- Ties a satellite's side wall to its removable top along the inside corner.
- Datum: mid-length, and the wall's inner face.
- The end panels stand 536 mm apart, and the rail reaches both.
- Side wall: six M4 × 16 countersunk screws at ±60, ±140 and ±220 mm, 5 mm below the rail's top face. They pass 5.5 mm of wall.
- Top: eight M3 × 12 countersunk screws from above at ±20, ±100, ±180 and ±250 mm, 19.5 mm in from the wall. They pass 5.5 mm of top.
- Cross rails at both ends begin 25.5 mm from the wall.
- The top is opened for service; no nut can be reached inside.
- 10 g at launch.
- Quantity: 100 a year.

With no room for nuts, the rail itself has to hold both rows of threads. A plain bar does that, so it is sawn from 6061 stock and drilled, with no milled shape.

The section is 25 × 10 mm. The width puts 5.5 mm of metal behind the centres of the M3 holes and leaves 0.5 mm to the cross rails. Ten millimetres of height centres the M4 holes with 3 mm above and below.

The M4 threads are 12 mm deep, for screws that reach in 10.5 mm. The M3 threads go right through, and 6.5 mm of each screw engages. The M4 holes, with their core drillings, end 14.1 mm in, 3.9 mm short of the M3 row, so the holes never meet.

The part in CadQuery (millimetres):

```python
"""Top rail."""

import cadquery as cq

PANEL = 10
END_X, HALF_W = 268, 184.5  # inner faces of the end panels and of the side skins
RAIL_W, RAIL_SCREW_Y, RAIL_SCREW_X = 25, 165, (-250, -180, -100, -20, 20, 100, 180, 250)
EDGE_X = (-220, -140, -60, 60, 140, 220)
EDGE_DEPTH = 12
PITCH = {2: 0.4, 2.5: 0.45, 3: 0.5, 4: 0.7, 5: 0.8, 6: 1.0, 8: 1.25}


def tapped(body, plane, d, depth, points):
    """A blind thread, with its core hole three pitches deeper."""
    body = body.copyWorkplane(plane).pushPoints(points).hole(d, depth)
    return body.copyWorkplane(plane).pushPoints(points).hole(d - PITCH[d], depth + 3 * PITCH[d])


rail = cq.Workplane("XY").box(2 * END_X, RAIL_W, PANEL, centered=(True, False, False))
rail = tapped(rail, cq.Workplane("XZ", origin=(0, 0, PANEL / 2)), 4, EDGE_DEPTH, [(x, 0) for x in EDGE_X])
rail = (
    rail.copyWorkplane(cq.Workplane("XY", origin=(0, 0, PANEL)))
    .pushPoints([(x, HALF_W - RAIL_SCREW_Y) for x in RAIL_SCREW_X])
    .hole(3)
)

result = rail
```
